The hand lever of a toy slot machine needs a straight piece between its hub and its grip. The hub has a plain reamed socket, 9.97 mm in diameter and 12 mm deep. The grip is a bought ball knob of 25 mm with an M8 thread, 14.5 mm deep, starting at a flat 10 mm below the ball's centre. That centre must stand 115 mm from the socket's floor. In a rough pull 70 N acts sideways at the ball. The joint in the hub is made once and never undone, and must not turn or creep out. Hands touch the piece daily, indoors, and it should match bright metal beside it. The maker needs 50,000 a year.

At the socket's mouth the pull bends the piece with 70 N x 103 mm = 7,200 N mm. A solid 10 mm rod takes this at 73 MPa, so plain low-carbon steel is enough, and that steel cold forms well.

The shank is 105 mm long: 115 less the 10 mm inside the ball. Its foot is chamfered by 0.3 and pressed into the socket. The foot is drawn plain here; a knurl rolled on it keeps it from turning.

The top steps down to an M8 stud, 13.5 mm long, which leaves 1 mm at the bottom of the knob's thread. The step gives the ball a square shoulder to tighten against. Just above it is a groove 6 mm in diameter and 3 mm long. The knob's thread is just 6.65 mm wide between its crests, so it couldn't pass a neck of 7.2 mm, 1.25 mm long, and the ball would stop about 1.25 mm short of the shoulder. The stress in the groove is 33 MPa, against 19 MPa in such a neck, which the steel takes easily, and 10.5 mm of thread is left.

The stud is reduced in the die and its thread rolled, so only the groove has to be turned. Chrome plating gives the finish.

The part in OpenSCAD (millimetres):

```openscad
// Lever rod.

$fn = 96;

LEVER_R = 118;
LEVER_D = 10;
BALL_FLAT = 10;
BALL_M = 8;
BALL_THREAD = 13.5;
ROD_FOOT = 3;
GROOVE_D = 6;  // passes the knob's thread, 6.65 between its crests
GROOVE_L = 3;
SHANK = LEVER_R - ROD_FOOT - BALL_FLAT;
CHAMFER = 0.3;

module lever_rod() {
    rotate_extrude()
        polygon([
            [0, 0],
            [LEVER_D / 2 - CHAMFER, 0],
            [LEVER_D / 2, CHAMFER],
            [LEVER_D / 2, SHANK],
            [GROOVE_D / 2, SHANK],
            [GROOVE_D / 2, SHANK + GROOVE_L],
            [BALL_M / 2, SHANK + GROOVE_L],  // M8
            [BALL_M / 2, SHANK + BALL_THREAD],
            [0, SHANK + BALL_THREAD]
        ]);
}

lever_rod();
```
